We need a bracket that carries a lift motor on the end of a drone's arm, and that a field mechanic can take off and refit at exactly the same angle.

Datum: the motor's axis crosses the arm's axis at right angles. Up is the way the motor pulls.

- Arm: carbon tube, 19.9 mm outside, ending 29 mm from the motor's axis. It has a 3.1 mm hole in its underside, 50 mm from that axis.
- Motor: 46 mm across, seated 8.5 mm below the arm's axis. Four M3 threads on a 25 mm circle, in line with the arm and square to it. Its shaft and a 7 mm clip stand 2 mm out of the base.
- Three 2.5 mm motor leads pass along one side of the arm, 14 mm or more from its axis.
- Load: 25 N of pull and 0.5 N m of torque, with vibration.
- 1,200 a year; outdoor use.

Removal without damage rules out glue, so the mount clamps the tube. It is milled from aluminium bar in three set-ups and anodised.

The clamp is 32 mm long with a 20 mm bore, 29 mm deep, and a shoulder that sets the reach. A 1.2 mm slit and two M3 screws close it. Both ears are on one side, so the other stays within 12.5 mm of the axis and clears the leads. An M3 screw from below enters the tube's hole and restores the angle each time.

The motor stands on a 4 mm plate, level with the clamp's underside. The clamp stops 26 mm from the motor's axis, 3 mm clear of its case. There the plate is 33 mm wide, but the clamp's sloping sides meet it over only 19 mm at the bottom and 28 mm at the top: 25 N × 26 mm over 58 mm³ is 11 MPa. A 10 mm hole clears shaft and clip, and four 3.4 mm holes take the motor's screws.

CAD program (CadQuery, mm):

```python
"""Motor mount."""

import math
import cadquery as cq

FAR = 100  # how far a cutter runs out past the part
TUBE_D = 20
KEY_D = 3
MOUNT_KEY = -50
CLAMP_X, CLAMP_R, CLAMP_DEPTH, CLAMP_END_D, CLAMP_SCREWS, SLIT, SLIT_ROOT = (-58, -26), 12.5, 29, 16, (-52, -33), 1.2, 6
EAR_Y, EAR_Z, EAR_SCREW_Y, EAR_LEDGE = 20.5, (-7, 5), 16.5, 13
CLAMP_CORNERS = [(-7, -CLAMP_R), (12, -CLAMP_R), (EAR_Y, EAR_Z[0]), (EAR_Y, EAR_Z[1])]
PLATE_D, PLATE_T, MOTOR_PCD, SHAFT_HOLE = 46, 4, 25, 10  # motor face: four M3 on a 25 mm circle
BREAK = 0.5  # lead-in chamfers


def hull(workplane, radius, corners):
    """A band drawn tight round a circle and some corners, which are listed anticlockwise."""
    first, last = (math.atan2(p[1], p[0]) + way * math.acos(radius / math.hypot(*p)) for p, way in ((corners[0], -1), (corners[-1], 1)))
    sweep = (first - last) % (2 * math.pi)
    start, middle, end = ((radius * math.cos(a), radius * math.sin(a)) for a in (last, last + sweep / 2, last + sweep))
    return workplane.moveTo(*start).threePointArc(middle, end).polyline(corners, includeCurrent=True).close()


def plate_outline():
    """The motor plate, which runs in to the clamp's end."""
    return hull(cq.Workplane("XY", origin=(0, 0, -CLAMP_R)), PLATE_D / 2, [(CLAMP_X[1], EAR_Y), (CLAMP_X[1], -CLAMP_R)])


mount = hull(cq.Workplane("YZ", origin=(CLAMP_X[0], 0, 0)), CLAMP_R, CLAMP_CORNERS).extrude(CLAMP_X[1] - CLAMP_X[0])
mount = (
    mount.cut(cq.Workplane("XY", origin=(0, EAR_LEDGE, EAR_Z[1])).box(2 * FAR, FAR, FAR, centered=(True, False, False)))
    .cut(cq.Workplane("XY", origin=(0, SLIT_ROOT, 0)).box(2 * FAR, FAR, SLIT, centered=(True, False, True)))
    .copyWorkplane(cq.Workplane("ZY", origin=(CLAMP_X[0], 0, 0)))
    .pushPoints([(0, 0)])
    .cskHole(TUBE_D, TUBE_D + 2 * BREAK, 90, depth=CLAMP_DEPTH)
    .pushPoints([(0, 0)])
    .hole(CLAMP_END_D)
    .copyWorkplane(cq.Workplane("XY", origin=(0, 0, EAR_Z[1])))
    .pushPoints([(x, EAR_SCREW_Y) for x in CLAMP_SCREWS])
    .hole(3.4, EAR_Z[1])
    .pushPoints([(x, EAR_SCREW_Y) for x in CLAMP_SCREWS])
    .hole(3, 2 * CLAMP_R)
)
mount = (
    mount.union(plate_outline().extrude(PLATE_T))
    .copyWorkplane(cq.Workplane("XY", origin=(0, 0, PLATE_T - CLAMP_R)))
    .pushPoints([(0, 0)])
    .hole(SHAFT_HOLE, PLATE_T)
    .polarArray(MOTOR_PCD / 2, 0, 360, 4)
    .hole(3.4, PLATE_T)
    .copyWorkplane(cq.Workplane("YX", origin=(MOUNT_KEY, 0, -CLAMP_R)))
    .pushPoints([(0, 0)])
    .hole(KEY_D, CLAMP_R)
)

result = mount
```
